Between the inner rings of two matched bearings on a steering sleeve we need a ring that does two jobs: it sets their distance, and air seals run on it. One per head, 150 a year.

The sleeve is 80.015 mm in diameter there. A lock nut, M80 x 2 and tightened to 150 N m, clamps the whole stack. The outer rings are parted by a manifold 24 mm long, and the preload is right only if both lengths agree.

Measured from either end of the ring, a PTFE glide seal 4.2 mm wide is centred 5 mm in, on 90 mm diameter. At the same heights, O-rings in the sleeve seal the bore; they stand about 0.6 mm proud before fitting. Air at 7 bar comes from a channel round the outside at mid-height, and leaves into a groove round the sleeve at the same height.

The sleeve turns endlessly at up to 55 rpm. Both kinds of seal have to be slid into place past the air passage.

PTFE seals rub on this ring at 3.14 x 0.09 x 55/60 = 0.26 m/s, so it is turned from 42CrMo4 tube, hardened and ground to 90 mm. Its faces are ground together with the manifold's, to the same 24 mm. The nut then clamps solid steel and leaves the preload alone.

The nut's force is about 150/(0.2 x 0.08) = 9.4 kN. On the 845 mm2 that the end chamfers leave, that is 11 MPa.

The other details protect seals in assembly. Outside, each end tapers by 1 mm over 2.5 mm, which spreads the glide seals and stops just short of where they run. In the bore the taper is 0.8 mm over 2 mm, more than the O-rings stand proud. One 4 mm hole carries the air. Its outer edge is chamfered, so that no glide seal drags over a sharp edge, and the bore round it is relieved by 0.8 mm for the O-rings. They stand 0.59 mm proud and the bore has 0.02 mm of clearance round the sleeve, so with a relief of 0.5 mm they would still rub on the hole's sharp inner edge by about 0.07 mm; 0.8 mm clears them by 0.2 mm.

The part in FreeCAD (millimetres):

```python
"""Bearing spacer."""

import math
import FreeCAD as App
import Part
from FreeCAD import Vector

EDGE = 0.5
FIT = 0.04
SLEEVE_TIGHT = 0.015
PORT_RELIEF = [(0, -4.5), (0.8, -2.5), (0.8, 2.5), (0, 4.5)]  # relief in the bore round the cross hole, where O-rings pass: depth, height
B7016 = (80, 125, 22)
ROTARY_SEAL = (90, 101, 4.2)
MANIFOLD_H = 24
DUCT_TURN = 60
BEARING_SPACER_OUT = (ROTARY_SEAL[0], MANIFOLD_H, 1, 2.5)
BEARING_SPACER_IN = (B7016[0] + SLEEVE_TIGHT + FIT, MANIFOLD_H, 0.8, 2)
CROSS_D = 4


def contour(d, top, edge, lead, way=1):
    """Radii and heights along a chamfered diameter; way is -1 in a bore."""
    r = d / 2
    return [(r - way * edge, 0), (r, lead), (r, top - lead), (r - way * edge, top)]


def relief_points(bore, z):
    return [(bore / 2 + deep, z + high) for deep, high in PORT_RELIEF]


outside = contour(*BEARING_SPACER_OUT)
inside = contour(*BEARING_SPACER_IN, way=-1)
inside[2:2] = relief_points(BEARING_SPACER_IN[0], MANIFOLD_H / 2)

points = [Vector(r, 0, z) for r, z in outside + inside[::-1]]
profile = Part.Face(Part.makePolygon(points + points[:1]))
spacer = profile.revolve(Vector(0, 0, 0), Vector(0, 0, 1), 360)

# cross hole, chamfered at its outer end
turn = math.radians(DUCT_TURN)
outward = Vector(math.cos(turn), math.sin(turn), 0)
port = outward * (ROTARY_SEAL[0] / 2) + Vector(0, 0, MANIFOLD_H / 2)
spacer = spacer.cut(Part.makeCylinder(CROSS_D / 2, 6, port, -outward))
spacer = spacer.cut(Part.makeCone(CROSS_D / 2 + EDGE, CROSS_D / 2, EDGE, port, -outward))

result = spacer
Part.show(result)
```
